- Front and sides of a robot's moving column. A separate panel closes the rear.
- Datum: middle plane, front face, and underside of the head plate on top.
- It slides through a ring opening 130.4 wide and 178.4 deep, with front corners cut at 45° by 16.9. When fully raised, the ring's lower edge is 821 below the top, and no gap may show. When lowered, the deck is 889 below.
- Inner brackets: faces 121 apart, with M3 threads 64 behind the front, at 47.5, 82.5, 373.5 and 408.5 down.
- Rear panel: M3 nuts in its sides, 159 behind the front at 429 and 779 down, and 127 behind at 47 down. Its top slopes from 77 behind the front down to 49 lower at the rear, 172 back.
- The arm's boss comes through the front: x from -32 to 36, 305 to 361 down, with corners rounded to 4.
- Hands touch it. 100 a year.

It carries no load but is 0.88 m long, rises with the lift and must keep an even gap in the ring. I bend it from 1.5 mm 5052 and paint it. Four 45° bends give the cut corners and stiffen the long front, so no inner frame is needed between the brackets.

The outside is 124 mm wide and 172 mm deep, which leaves 3.2 mm all round in the ring. Inside, the walls are 121 mm apart and lie flat on the brackets. The lower edge ends 879 mm below the top. It is still 58 mm past the ring when raised, and 10 mm above the deck when lowered.

The window for the boss is 70 x 58 mm, 1 mm larger on each side. The cover is open at the rear, so that it goes on from the front over the finished lift. Seven 3.4 mm holes in each side take the screws.

CAD program (build123d, mm):

```python
"""Upper cover. z is up and x = 0 is the middle plane. The front face lies at y = 50 and looks toward -y; the head plate's underside lies at z = 1169."""

import math
from build123d import *

CUT = Mode.SUBTRACT


def grid(first, second):
    return [(a, b) for a in first for b in second]


def about(middle, half):
    return (middle - half, middle + half)


def along(a, b, run, depth=0):
    """The point that lies run along the line from a to b, and depth to its left."""
    length = math.dist(a, b)
    dx, dy = (b[0] - a[0]) / length, (b[1] - a[1]) / length
    return (a[0] + dx * run - dy * depth, a[1] + dy * run + dx * depth)


def turn_at(a, b, c):
    """How far the path a, b, c turns left at b, in radians."""
    return math.remainder(math.atan2(c[1] - b[1], c[0] - b[0]) - math.atan2(b[1] - a[1], b[0] - a[0]), math.tau)


def inset(path, depth, closed=True):
    """The path moved to its left, which is inward on an outline."""
    out = []
    for k, b in enumerate(path):
        a, c = path[k - 1], path[(k + 1) % len(path)]
        if not closed and k == len(path) - 1:
            out.append(along(a, b, math.dist(a, b), depth))
        else:
            out.append(along(b, c, depth * math.tan(turn_at(a, b, c) / 2) if closed or k else 0, depth))
    return out


CLEARANCE = {2.5: 2.9, 3: 3.4, 4: 4.5, 5: 5.5, 6: 6.6}
COVER_GAP = 0.6  # between a bent cover and a machined face
SHEET, SHEET_BEND = 1.5, 2
UPPER_PATH = [(-62, 222), (-62, 65), (-47, 50), (47, 50), (62, 65), (62, 222)]
UPPER_X, UPPER_REAR = UPPER_PATH[-1]
UPPER_FRONT = UPPER_PATH[2][1]
UPPER_Z, UPPER_TOP, SLOPE_Y, SLOPE_Z, SHOULDER_Z = 290, 1169, 127, 1120, 836
COVER_SCREW_Y = 114
COVER_BRACKET_Z = (778, 1104)
COVER_SCREW_HALF = 17.5
SLOPE_SCREW = (177, 1122)
BACK_SCREWS = [(UPPER_REAR - 13, z) for z in (390, 740)] + [SLOPE_SCREW]  # all stand over the ring when the lift is up
BRACKET_SCREW_X = 40
BRACKET_SCREWS = grid(about(0, BRACKET_SCREW_X), [z for middle in COVER_BRACKET_Z for z in about(middle, COVER_SCREW_HALF)])
MOUNT_BOSS_X = (-32, 36)
MOUNT_BOSS_HALF = 28


def prism(outline, z0, z1, radius=0, plane=Plane.XY, mode=Mode.ADD):
    """Extrudes a polygon from z0 to z1. A corner (x, y, r) has a radius of its own."""
    with BuildSketch() as section:
        Polygon(*[corner[:2] for corner in outline], align=None)
        for x, y, *own in outline:
            if r := (own[0] if own else radius):
                fillet(section.vertices().sort_by_distance((x, y, 0))[0], r)
    raised(section.sketch, z0, z1, plane, mode)


def raised(sketch, z0, z1, plane=Plane.XY, mode=Mode.ADD):
    extrude(plane.offset(z0).location * sketch, z1 - z0, dir=plane.z_dir, mode=mode)


def block(xs, ys, zs, radius=0, plane=Plane.XY, mode=Mode.ADD):
    prism([(xs[0], ys[0]), (xs[1], ys[0]), (xs[1], ys[1]), (xs[0], ys[1])], *zs, radius, plane, mode)


def discs(d, z0, z1, spots=((0, 0),), plane=Plane.XY, mode=Mode.ADD):
    with BuildSketch() as section:
        with Locations(*[spot[:2] for spot in spots]):
            Circle(d / 2)
    raised(section.sketch, z0, z1, plane, mode)


def folded(path, t, r, z0, z1, plane=Plane.XY, mode=Mode.ADD):
    """A bent sheet from its section: the metal lies to the left of path."""
    lefts = [None, *(turn_at(*path[k - 1:k + 2]) > 0 for k in range(1, len(path) - 1)), None]
    face = [(*p, 0 if left is None else r + t * left) for p, left in zip(path, lefts)]
    back = [(*p, 0 if left is None else r + t * (not left)) for p, left in zip(inset(path, t, False), lefts)]
    prism(face + back[::-1], z0, z1, 0, plane, mode)


top = UPPER_TOP - COVER_GAP
with BuildPart() as cover:
    folded(UPPER_PATH, SHEET, SHEET_BEND, UPPER_Z, top)
    prism([(SLOPE_Y, UPPER_TOP), (UPPER_REAR, SLOPE_Z), (UPPER_REAR, UPPER_TOP)], *about(0, UPPER_X + 1), 0, Plane.YZ, CUT)
    block((MOUNT_BOSS_X[0] - 1, MOUNT_BOSS_X[1] + 1), about(SHOULDER_Z, MOUNT_BOSS_HALF + 1), about(-UPPER_FRONT, 2), 4, Plane.XZ, CUT)
    discs(CLEARANCE[3], *about(0, UPPER_X + 1), [(COVER_SCREW_Y, z) for _, z in BRACKET_SCREWS[:4]] + BACK_SCREWS, Plane.YZ, CUT)

result = cover.part
```
